A tube furnace has a fixed lower half and an upper half that swings up by hand. This part carries the handle and keeps the hand off both hot shells. Datum: tube axis; distances forward and up, in mm.

- Both shells have flat fronts 60 forward, from 60 below the axis to 60 above; near 100 °C.
- Fixing on the upper shell: two M3 threads, 25 up, 90 apart.
- Handle: a bow 40 high on two M3 screws 90 apart.
- Hinge: 65 behind the axis, at its height; opens 60 degrees.
- A fixed deck lies 146 above the axis. The handle must stay 25 or more below it when open.
- Opening takes about 24 N at the handle.
- Nothing may rub on the lower shell.
- 150 a year.

Screwed straight to the upper shell, a 40 mm handle would swing to about 155 mm above the axis and strike the deck. So the shield hangs down and carries it 76 mm below the axis; open, it then stops 26 mm under the deck.

Stainless 304 stands the heat uncoated and conducts it poorly. The sheet is 2 mm thick and 110 mm wide, laser cut, with two 45 degree bends. Its top lies flat on the upper shell. Below the bends it stands 12 mm clear of the lower shell, with air between, and it moves away from that shell as it lifts.

A pull of 24 N bends it with about 2 N·m at the upper screws: 2,000 / (103 x 4 / 6) = 29 MPa. The handle's holes take pressed-in nuts, because 2 mm is thin for an M3 thread.

CAD program (build123d, mm):

```python
"""Heater shield. Hangs from the upper half's front. It keeps the hand from both shells, and the handle low.

The origin lies under the furnace's front left corner: forward is -Y, up is +Z, and the tube's axis runs along X at y = 172, z = 142.
"""

import math
from collections import namedtuple
from build123d import *

SHEET = 1.5
FURNACE_X = (0, 320)
FURNACE_MID = sum(FURNACE_X) / 2
TUBE_Y, TUBE_Z = 172, 142
HEATER_W = 120
HANDLE_PITCH = 90
HANDLE_FOOT = 3.5
HANDLE_DROP = 76
APRON_W = 110
APRON_T = 2
APRON_GAP = 12
APRON_Z = (-86, 45)
APRON_FACE = TUBE_Y - HEATER_W / 2 - APRON_GAP - APRON_T
WAYS = {"+X": (1, 0, 0), "-X": (-1, 0, 0), "+Y": (0, 1, 0), "-Y": (0, -1, 0), "+Z": (0, 0, 1), "-Z": (0, 0, -1)}
CLINCH_HOLE = 4.2
CLEARANCE = {2: 2.4, 2.5: 2.9, 3: 3.4, 4: 4.5, 5: 5.5}
Screws = namedtuple("Screws", "kind d length way at")


def grid(xs, ys, zs):
    """Every point with these coordinates; each is one value or several."""
    xs, ys, zs = [v if isinstance(v, (list, tuple)) else [v] for v in (xs, ys, zs)]
    return [(x, y, z) for x in xs for y in ys for z in zs]


def about(middle, pitch):
    return (middle - pitch / 2, middle + pitch / 2)


SHELL_FRONT = Screws("Pan", 3, 10, "-Y", grid(about(0, HANDLE_PITCH), -HEATER_W / 2, -25))  # a shell's front threads about the tube's axis, as the lower half lies; the upper half is turned over, so its own are 25 up
APRON_SCREWS = Screws("Pan", 3, 12, "-Y", grid(about(FURNACE_MID, HANDLE_PITCH), TUBE_Y - HEATER_W / 2 - APRON_T, TUBE_Z - SHELL_FRONT.at[0][2]))
HANDLE_SCREWS = Screws("Pan", 3, 8, "-Y", grid(about(FURNACE_MID, HANDLE_PITCH), APRON_FACE - HANDLE_FOOT, TUBE_Z - HANDLE_DROP))
CUT = Mode.SUBTRACT
PLANES = {"X": Plane.YZ, "Y": Plane.XZ, "Z": Plane.XY}  # outlines are (y, z), (x, z) and (x, y)
UP = (Align.CENTER, Align.CENTER, Align.MIN)


def facing(point, way, x_dir=None):
    """A place whose z axis points that way."""
    x_dir = x_dir or ("+Y" if "X" in way else "+X")
    return Location(Plane(tuple(point), WAYS[x_dir], WAYS[way]))


def rods(points, way, d, length, mode=Mode.ADD):
    """Cylinders that start at the points and run that way."""
    with Locations(*[facing(p, way) for p in points]):
        Cylinder(d / 2, length, align=UP, mode=mode)


def push(axis, sketch, span, mode=Mode.ADD):
    """Extrudes a sketch along the axis from one end of the span to the other."""
    way = Vector(WAYS["+" + axis])
    extrude(Pos(way * min(span)) * (PLANES[axis] * sketch), amount=max(span) - min(span), dir=way, mode=mode)


def outline(corners):
    """A polygon; a third number rounds that corner."""
    with BuildSketch(mode=Mode.PRIVATE) as shape:
        Polygon(*[c[:2] for c in corners], align=None)
        for u, v, radius in [c for c in corners if len(c) > 2 and c[2]]:
            fillet(shape.vertices().sort_by_distance((u, v, 0))[0], radius)
    return shape.sketch


def prism(axis, corners, span, mode=Mode.ADD):
    push(axis, outline(corners), span, mode)


def fold(axis, line, span, t=SHEET):
    """Folded sheet. The line runs on the outside of its first bend; a third number is that bend's inside radius."""
    points = [Vector(*p[:2]) for p in line]
    ways = [(b - a).normalized() for a, b in zip(points, points[1:])]
    turns = [math.copysign(1, a.cross(b).Z) for a, b in zip(ways, ways[1:])]
    inward = [Vector(-w.Y, w.X) * turns[0] for w in ways]
    offsets = [inward[0], *((a + b) / (1 + a.dot(b)) for a, b in zip(inward, inward[1:])), inward[-1]]
    radii = [(p[2] if len(p) > 2 else t, turn == turns[0]) for p, turn in zip(line[1:], turns)]
    near = [0, *(r + t * outside for r, outside in radii), 0]
    far = [0, *(r + t * (not outside) for r, outside in radii), 0]
    back = [(p.X + n.X * t, p.Y + n.Y * t, r) for p, n, r in zip(points, offsets, far)]
    prism(axis, [(p.X, p.Y, r) for p, r in zip(points, near)] + back[::-1], span)


def opposite(way):
    return {"+": "-", "-": "+"}[way[0]] + way[1]


def clear(*patterns):
    for s in patterns:
        rods(s.at, opposite(s.way), CLEARANCE[round(s.d * 2) / 2], s.length, CUT)


def clinch(*patterns):
    """Holes for self-clinching nuts."""
    for s in patterns:
        rods(s.at, opposite(s.way), CLINCH_HOLE, s.length + 2, CUT)


shell, (low, top) = TUBE_Y - HEATER_W / 2, APRON_Z
line = [(shell, top), (shell, APRON_GAP / 2), (shell - APRON_GAP, -APRON_GAP / 2), (shell - APRON_GAP, low)]
with BuildPart() as shield:
    fold("X", [(y, TUBE_Z + z) for y, z in line], about(FURNACE_MID, APRON_W), APRON_T)
    clear(APRON_SCREWS)
    clinch(HANDLE_SCREWS)

result = shield.part
```
